- Holds a ball screw's thrust bearings at the foot of an electric cylinder. Datum: its lower face on the leg's axis, z = 0.
- Below: a flat housing with a locating bore of 60 mm.
- Above, from z = 45: a barrel 110 mm square with 10 mm corner radii. Its locating bore is 102 mm, with room for 10 mm of depth, and is sealed by an O-ring 99 × 2.
- Four M10 screws on an 89 mm square run from the housing through to the barrel.
- Bearing pair: 47 mm outside, z = 6 to 34.
- A retainer 73 mm across clamps the outer rings with a nose 3 mm long. It ends at z = 55 and has four M5 screws on a 60 mm circle.
- A 32 mm lock nut under the bearings is tightened from below with a tubular socket.
- Thrust: 9.6 kN both ways.
- 180 a year; visible.

The fits share one axis, so the square is milled from 6061-T6 and all seats and spigots are then turned.

Downward thrust lands on the shoulder between the 47 mm seat and a 41 mm throat: 9,600 / 415 mm² = 23 MPa. The throat still lets the lock nut and its socket through. Upward thrust goes into the retainer's four M5 screws at 169 MPa, so their threads are 12 mm deep.

The retainer's pocket is 74 mm wide, with its floor at z = 36.2. The 3 mm nose therefore meets the rings while the flange is still 0.8 mm off the floor, and always clamps them.

A 59.9 mm pilot, 4 mm long, centres the housing; a 101.9 mm spigot, 10 mm long, centres the barrel. The groove leaves 1.5 mm for the 2 mm O-ring. The M10 screws pass through 11 mm holes.

CAD program (build123d, mm):

```python
"""Bearing block. Holds the screw's bearing pair, and closes the barrel's lower end."""

from build123d import *

CLEAR = {3: 3.4, 4: 4.5, 5: 5.5, 6: 6.6, 8: 9, 10: 11}  # clearance holes
PITCH = {3: 0.5, 4: 0.7, 5: 0.8, 6: 1, 8: 1.25, 10: 1.5, 12: 1.75}  # coarse threads
LEAD_IN = 0.5  # chamfer on bores, spigots and shaft ends
SPIGOT_PLAY = 0.1
YOKE_REACH = 50
HOUSING_H = 63
COVER_T = 12
RETAINER_THREAD_L = 12
TIE_SQUARE = 89
BARREL = 110
BARREL_R = 10
SPIGOT_D = 102
SPIGOT_L = 10
ORING_BORE = 99
ORING_GROOVE = 2.65
ORING_AT = 5.5
BLOCK_H, BLOCK_PILOT_D, BLOCK_PILOT_H = 45, 60, 4
HOUSING_Z = YOKE_REACH + COVER_T
BLOCK_Z = HOUSING_Z + HOUSING_H
SCREW_BEARING = (20, 47, 14)  # 7204 B: bore, outside, width
BEARING_Z = 131
BLOCK_THROAT = 41
RETAINER_D = 73
RETAINER_NOSE = 3
RETAINER_PCD = 60
RETAINER_GAP = 0.8
COLLAR_Z = BEARING_Z + 2 * SCREW_BEARING[2]
BLOCK_FLOOR = COLLAR_Z - BLOCK_Z + RETAINER_NOSE - RETAINER_GAP  # the retainer's nose clamps the outer rings before its flange lands
DOWN = (Align.CENTER, Align.CENTER, Align.MAX)


def grid(w, h):
    return [(x * w / 2, y * h / 2) for x, y in ((1, 1), (-1, 1), (-1, -1), (1, -1))]


def turned(*points):
    """Half section for a revolve about Z, from (diameter, z) or (diameter, z, chamfer)."""
    plain, corners = [Vector(p[0] / 2, p[1]) for p in points], []
    for k, (p, here) in enumerate(zip(points, plain)):
        neighbours = (plain[k - 1], plain[(k + 1) % len(plain)])
        corners += [here + (n - here).normalized() * p[2] for n in neighbours] if len(p) > 2 else [here]
    return Plane.XZ * Face(Wire.make_polygon(corners))


def drilled(d, depth):
    """A blind hole into -z at each current place, ending in the drill's point."""
    Cylinder(d / 2, depth, align=DOWN, mode=Mode.SUBTRACT)
    with Locations((0, 0, -depth)):
        Cone(0, d / 2, 0.3 * d, align=DOWN, mode=Mode.SUBTRACT)


def tapped(d, depth):
    """A blind thread into -z at each current place; the core hole goes two pitches further."""
    Cylinder(d / 2, depth, align=DOWN, mode=Mode.SUBTRACT)
    drilled(round(d - PITCH[d], 1), depth + 2 * PITCH[d])


def lead_in(d):
    """Chamfers the mouth of a bore that goes into -z at each current place."""
    Cone(d / 2 - LEAD_IN, d / 2 + LEAD_IN, 2 * LEAD_IN, align=DOWN, mode=Mode.SUBTRACT)


def barrel_plan():
    with BuildSketch() as plan:
        RectangleRounded(BARREL, BARREL, BARREL_R)
    return plan.sketch


def oring_groove(z):
    return turned(*[(d, z + s * ORING_GROOVE / 2) for d, s in ((ORING_BORE, -1), (BARREL, -1), (BARREL, 1), (ORING_BORE, 1))])


top, seat, floor = BLOCK_H + SPIGOT_L, BEARING_Z - BLOCK_Z, BLOCK_FLOOR
with BuildPart() as block:
    extrude(barrel_plan(), BLOCK_H)
    revolve(turned((0, -BLOCK_PILOT_H), (BLOCK_PILOT_D - SPIGOT_PLAY, -BLOCK_PILOT_H, LEAD_IN), (BLOCK_PILOT_D - SPIGOT_PLAY, BLOCK_H),
                   (SPIGOT_D - SPIGOT_PLAY, BLOCK_H), (SPIGOT_D - SPIGOT_PLAY, top, LEAD_IN), (0, top)), Axis.Z)
    revolve(oring_groove(BLOCK_H + ORING_AT), Axis.Z, mode=Mode.SUBTRACT)
    revolve(turned((0, -BLOCK_PILOT_H), (BLOCK_THROAT, -BLOCK_PILOT_H), (BLOCK_THROAT, seat), (SCREW_BEARING[1], seat), (SCREW_BEARING[1], floor, LEAD_IN),
                   (RETAINER_D + 1, floor), (RETAINER_D + 1, top), (0, top)), Axis.Z, mode=Mode.SUBTRACT)
    with Locations((0, 0, top)):
        lead_in(RETAINER_D + 1)
    with Locations(*grid(TIE_SQUARE, TIE_SQUARE)):
        Hole(CLEAR[10] / 2)
    with Locations((0, 0, floor)), PolarLocations(RETAINER_PCD / 2, 4, 45):
        tapped(5, RETAINER_THREAD_L)

result = block.part
```
